- 300,000 a year, three per clamp. Each is the pivot for a steel piece between two cast aluminium cheeks, and must stay put without any other fastener.
- Cheeks: 16.8 mm over their outer faces at the pin. Holes in line through both, 3.55 to 3.60 mm, with mouths countersunk to 3.9 mm.
- At the bolt's pivot the cheeks are 5.1 mm thick with 6.6 mm between them. The eye there is 5.7 mm wide with a 3.7 mm hole.
- At the hinge the piece between them is 2.5 mm thick with a 3.6 mm hole.
- These pieces turn on the pin by hand, unloaded.
- Worst loads across the pin: 2 kN from the eye, 2.04 kN at the hinge.
- It goes in from one side and may not stand proud of either face.
- Room air up to 150 °C; no rust.

The pin has to slip through the first cheek and the turning piece into the far cheek, then grip in the first. So it is plain 3.5 mm wire with a knurl over the last 4 mm only. The crests measure 3.65 to 3.73 mm, which gives 0.05 to 0.18 mm of bite in any hole within size. The knurl is shorter than the 5.1 mm cheek, so it never reaches the eye.

Shear is mild: 2040 N over two sections of 9.6 mm² is 106 MPa. Bending in the wide fork decides the material. With the cheeks bearing toward the eye, 1000 N × 3.15 mm / 4.21 mm³ gives about 750 MPa, so 23MnB4 wire is cut and chamfered in a header, knurled, then hardened. Nickel plating keeps off rust.

At 16.5 mm long it lies about 0.15 mm below each face. Both ends have 0.3 mm chamfers; the plain end's helps it find the holes.

The part in build123d (millimetres):

```python
"""Pin. The knurled end is up, and goes in last."""

from build123d import *

PIN_D, PIN_L, PIN_CHAMFER = 3.5, 16.5, 0.3
KNURL_D, KNURL_L = 3.65, 4  # at least so much over the crests, which are rolled up from the wire

with BuildPart() as pin:
    with BuildSketch():
        Circle(PIN_D / 2)
    extrude(amount=PIN_L - KNURL_L / 2)
    chamfer(pin.edges().sort_by(Axis.Z)[0], PIN_CHAMFER)
    with BuildSketch(Plane.XZ) as knurl:  # a straight knurl, drawn plain over its crests
        with Locations((0, PIN_L)):
            Rectangle(KNURL_D / 2, KNURL_L, align=(Align.MIN, Align.MAX))
        chamfer(knurl.vertices().group_by(Axis.X)[-1], PIN_CHAMFER)
    revolve(axis=Axis.Z)

result = pin.part
```
